- Carries the armature of a flywheel generator above the lower end plate, and passes its torque to that plate.
- Datum: machine axis and the plate's upper face. The armature's flat underside lies at 52 mm.
- Twelve M10 screws pass from the armature into the plate, on a 516 mm circle, at 0° and every 30°.
- Three phase terminals in insulating tubes 30 mm across pass on the same circle, at -15°, -45° and -75°. They carry about 1,000 A at up to 1,027 Hz.
- Round each tube, a seal's bushing lies flush with the plate's face. It is 38.3 mm across with a 30.2 mm bore, and must be held down.
- A steel pole 460 mm across stands inside, and a coil bobbin with a 568 mm bore outside.
- Peak torque 1,610 N·m; vacuum.
- 100 a year.

Three heavy alternating currents pass through this ring, each in its own hole. In a metal ring they would drive eddy currents round every terminal. Glass-epoxy laminate avoids that, insulates, and is stiff enough to clamp between armature and plate.

I turn it from thick laminate to 52 mm high, 564 mm outside and 468 mm inside. That leaves 2 mm to the bobbin and 4 mm to the pole, and uses nearly all the width there is.

Twelve 11 mm holes take the screws. The peak torque puts 1,610 / (0.258 x 12) = 520 N on each, which is little for an M10.

The terminals' holes are 31 mm. They clear the 30 mm tubes, yet cover the outer 3.6 mm of each bushing, so the ring's own face holds the three bushings down without further parts. Beside these holes 8.5 mm of laminate remains to either edge.

The part in FreeCAD (millimetres):

```python
"""Armature spacer."""

import math
import FreeCAD as App
import Part
from FreeCAD import Vector

CLEAR = {4: 4.5, 5: 5.5, 6: 6.6, 8: 9, 10: 11, 12: 13.5, 16: 17.5, 24: 26}  # ISO 273 medium holes
PLATE_T = 60
SPACER_IN, SPACER_OUT, TERMINAL_R, ARMATURE_SCREWS = 234, 282, 258, 12
RIM_Z = 112
TERMINAL_ANGLES = (-75, -45, -15)
TUBE_D = 30


def polar(r, angle):
    return r * math.cos(math.radians(angle)), r * math.sin(math.radians(angle))


def circle(r, count, start=0):
    return [polar(r, start + k * 360 / count) for k in range(count)]


ARMATURE_HOLES = circle(TERMINAL_R, ARMATURE_SCREWS)
TERMINALS = [polar(TERMINAL_R, a) for a in TERMINAL_ANGLES]


def bosses(points, d, z0, z1):
    return [Part.makeCylinder(d / 2, z1 - z0, Vector(x, y, z0)) for x, y in points]


def holes(shape, points, d, z0, z1):
    return shape.cut(bosses(points, d, z0, z1))


def disc(d, z0, z1, bore=0):
    shape = Part.makeCylinder(d / 2, z1 - z0, Vector(0, 0, z0))
    if bore:
        shape = holes(shape, [(0, 0)], bore, z0, z1)
    return shape


spacer = disc(2 * SPACER_OUT, 0, RIM_Z - PLATE_T, 2 * SPACER_IN)
spacer = holes(spacer, ARMATURE_HOLES, CLEAR[10], 0, RIM_Z - PLATE_T)
spacer = holes(spacer, TERMINALS, TUBE_D + 1, 0, RIM_Z - PLATE_T)

result = spacer
Part.show(result)
```
